Holds the driven end of a ball screw, axis z 40, against 1,270 N thrust. In mm; x along the screw, z up from the body's underside.
- Base, z 14: M6 at x 276/298, y ±38; 5 mm pins, 5 high, at x 287, y ±38.
- Bearing pair, 28 outside, x 249–265; outer rings bear outside 25.4. Behind it a retainer, 44 across, on four M4 screws, 36 circle.
- Buffers with M6 × 10 studs, seated at x 253, y ±31.5, z 51, take 9.5 kN together. At x 246 the carriage must meet metal: its face spans z 60–68 within y ±33.
- Coupling, 34 across, x 278–312, reached from above through a 43 × 32 window centred at x 290.5.
- Motor plate at x 322, its 50 mm bore coaxial with the bearings: M4 at y ±25.5, z 23/57; 5 mm pin at y 41, z 19.
- Cover on z 71, 60.8 between ribs: M5 at x 256, y ±13.

Coaxiality decides how this is made. The 28 mm bearing seat and a 49.97 × 3 mm spigot for the motor plate are cut in one set-up, from 6061-T6 plate.

The bearings rest against a shoulder 3 mm thick with a 24 mm bore, which touches only the outer ring. Behind them the bore opens to 45 mm. That takes the retainer and leaves 5.5 mm round the coupling. A well under the window cuts into this chamber from above, so a key reaches the coupling.

Between the buffers a nose 38 mm wide comes forward to x 246 and is the hard stop. The cheeks behind the buffers end 16 mm back; beyond them the body is 60 mm wide and the foot screws are free from above.

The cover lies only on the first 20 mm of the top; the rest is 2 mm lower. One foot pin has a round hole, the other a slot along y.

The model, in FreeCAD:

```python
"""Bearing housing. Carries the fixed bearings, shrouds the coupling and centres the motor plate. Its nose is the hard stop."""

import math
import FreeCAD as App
import Part
from FreeCAD import Vector

STROKE = 50
OVERRUN = 3  # from each end of the stroke to its buffers
TRAVEL = STROKE / 2 + OVERRUN
MID_X = 140  # carriage centre at mid stroke
AXIS_Z = 40  # screw and motor
PITCH = {3: 0.5, 4: 0.7, 5: 0.8, 6: 1, 12: 1, 16: 1.5}
CLEAR = {3: 3.4, 4: 4.5, 5: 5.5, 6: 6.6}
MOUTH = 0.3  # lead-in of tapped and reamed holes
LEAD_IN = 0.5  # lead-in of bores and spigots
POINT = 140  # drill point
REAM_STOCK = 0.2
DOWEL_D, DOWEL_L, DOWEL_SLIP, DOWEL_PRESS = 5, 12, 0.02, 0.02  # m6 pins, tight in one piece and free in the other
DOWEL_HOLE = DOWEL_D - DOWEL_PRESS
DOWEL_SLOT_L, DOWEL_SLOT_W = 7, DOWEL_D + 0.03  # a hole or a spigot locates each piece, and a pin in a slot only clocks it
END_T = 9
BASE_L = 313
BASE_X1 = END_T + BASE_L
TOP_Z = 76
SEAT_Z = 14  # rails and both bearing blocks stand on this plane
RAIL_Y = 41
CROWN_T = 5
COVER_SCREW_XS, COVER_SCREW_Y, COVER_SCREW_DEEP = (18, 256), 13, 9
WINDOW_X, WINDOW_L, WINDOW_W, WINDOW_R = 290.5, 43, 32, 6.5
CARRIAGE_L = 140
BUFFER_H = 15
BUFFER_STUD_D = 6
BUFFER_Y, BUFFER_Z, BUFFER_TAP_DEEP = 31.5, 51, 11.5
FIXED_SQUEEZE = 8
BUFFER_X1 = MID_X + CARRIAGE_L / 2 + TRAVEL
FIXED_SEAT_X = BUFFER_X1 + BUFFER_H
FIXED_X = BUFFER_X1 + FIXED_SQUEEZE
PILLAR_W, PILLAR_Z = 60, TOP_Z - CROWN_T
CHEEK_W, CHEEK_Z, CHEEK_L, CHEEK_R = 82, 64, 16, 10.5  # the cheeks carry the buffers
NOSE_W = 38  # of the bearing housing, between its buffers
FOOT_W = 96
FOOT_T = 10
FOOT_Z = SEAT_Z + FOOT_T
FAR_SCREW_X, FAR_DOWEL_X, FAR_FOOT_Y = 29.5, 15, 46.5  # of the block at the screw's other end; listed first below, and not cut in this part
FIXED_SCREW_XS, FIXED_DOWEL_X, FIXED_FOOT_Y = (276, 298), 287, 38
FOOT_SCREWS = [(x, j * y) for x, y in ((FAR_SCREW_X, FAR_FOOT_Y), *[(x, FIXED_FOOT_Y) for x in FIXED_SCREW_XS]) for j in (-1, 1)]
FOOT_DOWELS = [(x, j * y) for x, y in ((FAR_DOWEL_X, FAR_FOOT_Y), (FIXED_DOWEL_X, FIXED_FOOT_Y)) for j in (-1, 1)]
FIXED_BEARING = (12, 28, 8)  # 7001A, a matched pair, back to back; the lock nut closes the inner rings' gap, which sets the preload
BEARING_X = FIXED_X + 3
BEARING_X1 = BEARING_X + 2 * FIXED_BEARING[2]
SHOULDER_D = 24
CHAMBER_D, CHAMBER_X = 45, BEARING_X1 + 1.5  # 0.5 short of the retainer, which bears on the outer rings alone
PAD_X, PAD_DROP, WELL_Z = 266, 2, 52  # the cover lies on a pad; the well under the window ends in the chamber
RETAINER_PCD = 36
RETAINER_HOLES = [(RETAINER_PCD / 2 * math.cos(math.radians(a)), RETAINER_PCD / 2 * math.sin(math.radians(a))) for a in (45, 135, 225, 315)]
SPIGOT_L, SPIGOT_PLAY = 3, 0.03
PLATE_SCREWS = [(y, AXIS_Z + z) for y in (-25.5, 25.5) for z in (-17, 17)]
PLATE_TAP_DEEP = 8
PLATE_DOWEL = (RAIL_Y, SEAT_Z + FOOT_T / 2)
MOTOR_PILOT_D = 50
TO_PLUS_X = App.Rotation(Vector(0, 1, 0), 90)
TO_MINUS_X = App.Rotation(Vector(0, 1, 0), -90)
DOWN = App.Rotation(Vector(1, 0, 0), 180)


def polygon(points):
    return Part.Face(Part.makePolygon([*points, points[0]]))


def turned(*outline):
    """A solid of revolution about z, from its (radius, z) outline."""
    return polygon([Vector(r, 0, z) for r, z in outline]).revolve(Vector(0, 0, 0), Vector(0, 0, 1), 360)


def turned_x(*outline):
    """A solid of revolution about x, from its (x, radius) outline."""
    return polygon([Vector(x, r, 0) for x, r in outline]).revolve(Vector(0, 0, 0), Vector(1, 0, 0), 360)


def rounded_box(length, width, height, radius, corner):
    """A box with its upright edges rounded."""
    box = Part.makeBox(length, width, height, corner)
    return box.makeFillet(radius, [e for e in box.Edges if e.BoundBox.ZLength > height / 2])


def both_sides(half):
    """A whole outline from its half at +y."""
    return [*half, *[(-y, z) for y, z in reversed(half)]]


def point_length(d):
    return d / 2 / math.tan(math.radians(POINT / 2))


def core_depth(d, depth):
    """How deep a blind thread is drilled, without the drill's point."""
    return depth + 2 * PITCH[d]


def blind_hole(d, depth, core, drilled):
    return turned((0, 0), (d / 2 + MOUTH, 0), (d / 2, -MOUTH), (d / 2, -depth), (core / 2, -depth), (core / 2, -drilled), (0, -drilled - point_length(core)))


def tapped_hole(d, depth):
    return blind_hole(d, depth, d - PITCH[d], core_depth(d, depth))


def reamed_hole(d, depth):
    return blind_hole(d, depth, round(d - REAM_STOCK, 1), depth + 1)


def through_hole(d, depth, mouth=MOUTH):
    return turned((0, 0), (d / 2 + mouth, 0), (d / 2, -mouth), (d / 2, -depth), (0, -depth))


def slot_wire(r, z):
    s = (DOWEL_SLOT_L - DOWEL_SLOT_W) / 2
    return Part.Wire([
        Part.LineSegment(Vector(r, -s, z), Vector(r, s, z)).toShape(),
        Part.Arc(Vector(r, s, z), Vector(0, s + r, z), Vector(-r, s, z)).toShape(),
        Part.LineSegment(Vector(-r, s, z), Vector(-r, -s, z)).toShape(),
        Part.Arc(Vector(-r, -s, z), Vector(0, -s - r, z), Vector(r, -s, z)).toShape(),
    ])


def dowel_slot(depth):
    """Along y, with a lead-in."""
    r = DOWEL_SLOT_W / 2
    return Part.makeLoft([slot_wire(r, -depth), slot_wire(r, -MOUTH), slot_wire(r + MOUTH, 0)], True, True)


def on_top(z, points, way=App.Rotation()):
    return [App.Placement(Vector(x, y, z), way) for x, y in points]


def on_end(x, points, way=TO_PLUS_X):
    return [App.Placement(Vector(x, y, z), way) for y, z in points]


def placed(shape, places):
    return [shape.transformed(place.toMatrix()) for place in places]


def pair(y, z):
    return [(-y, z), (y, z)]


def block_outline(foot_w):
    """Section of a bearing block: foot, cheeks, and the pillar under the cover."""
    return both_sides([(foot_w / 2, SEAT_Z), (foot_w / 2, FOOT_Z), (CHEEK_W / 2, FOOT_Z), (CHEEK_W / 2, CHEEK_Z), (PILLAR_W / 2, CHEEK_Z), (PILLAR_W / 2, PILLAR_Z)])


end, seat, spigot = BASE_X1 + SPIGOT_L, FIXED_BEARING[1] / 2, (MOTOR_PILOT_D - SPIGOT_PLAY) / 2
housing = polygon([Vector(FIXED_SEAT_X, y, z) for y, z in block_outline(FOOT_W)]).extrude(Vector(BASE_X1 - FIXED_SEAT_X, 0, 0))
for side in (1, -1):  # the cheeks end behind the buffers' studs
    corner = Vector(FIXED_SEAT_X + CHEEK_L, side * PILLAR_W - PILLAR_W / 2, FOOT_Z)
    housing = housing.cut(rounded_box(BASE_L / 2, PILLAR_W, CHEEK_Z - FOOT_Z, CHEEK_R, corner))
housing = housing.fuse(Part.makeBox(FIXED_SEAT_X - FIXED_X, NOSE_W, PILLAR_Z - SEAT_Z, Vector(FIXED_X, -NOSE_W / 2, SEAT_Z))).removeSplitter()
housing = housing.cut(Part.makeBox(BASE_X1 - PAD_X, PILLAR_W, PAD_DROP, Vector(PAD_X, -PILLAR_W / 2, PILLAR_Z - PAD_DROP)))

axis = Vector(0, 0, AXIS_Z)
nose = turned_x((BASE_X1, 0), (BASE_X1, spigot), (end - LEAD_IN, spigot), (end, spigot - LEAD_IN), (end, 0))
housing = housing.fuse(nose.translated(axis)).removeSplitter()
bore = turned_x((FIXED_X, 0), (FIXED_X, SHOULDER_D / 2), (BEARING_X, SHOULDER_D / 2), (BEARING_X, seat), (CHAMBER_X - LEAD_IN, seat),
                (CHAMBER_X, seat + LEAD_IN), (CHAMBER_X, CHAMBER_D / 2), (end - LEAD_IN, CHAMBER_D / 2), (end, CHAMBER_D / 2 + LEAD_IN), (end, 0))
housing = housing.cut(bore.translated(axis))
housing = housing.cut(rounded_box(WINDOW_L, WINDOW_W, PILLAR_Z - WELL_Z, WINDOW_R, Vector(WINDOW_X - WINDOW_L / 2, -WINDOW_W / 2, WELL_Z)))

holes = [
    *placed(through_hole(CLEAR[4], CHAMBER_X - FIXED_X), on_end(FIXED_X, [(y, AXIS_Z + z) for y, z in RETAINER_HOLES], TO_MINUS_X)),
    *placed(tapped_hole(BUFFER_STUD_D, BUFFER_TAP_DEEP), on_end(FIXED_SEAT_X, pair(BUFFER_Y, BUFFER_Z), TO_MINUS_X)),
    *placed(tapped_hole(4, PLATE_TAP_DEEP), on_end(BASE_X1, PLATE_SCREWS)),
    *placed(reamed_hole(DOWEL_HOLE, DOWEL_L / 2), on_end(BASE_X1, [PLATE_DOWEL])),
    *placed(through_hole(CLEAR[6], FOOT_T), on_top(SEAT_Z, FOOT_SCREWS[2:], DOWN)),
    *placed(dowel_slot(FOOT_T), on_top(SEAT_Z, [FOOT_DOWELS[2]], DOWN)),
    *placed(through_hole(DOWEL_D + DOWEL_SLIP, FOOT_T), on_top(SEAT_Z, [FOOT_DOWELS[3]], DOWN)),
    *placed(tapped_hole(5, COVER_SCREW_DEEP), on_top(PILLAR_Z, [(COVER_SCREW_XS[1], y) for y in (-COVER_SCREW_Y, COVER_SCREW_Y)])),
]
for hole in holes:
    housing = housing.cut(hole)

result = housing.removeSplitter()
Part.show(result)
```
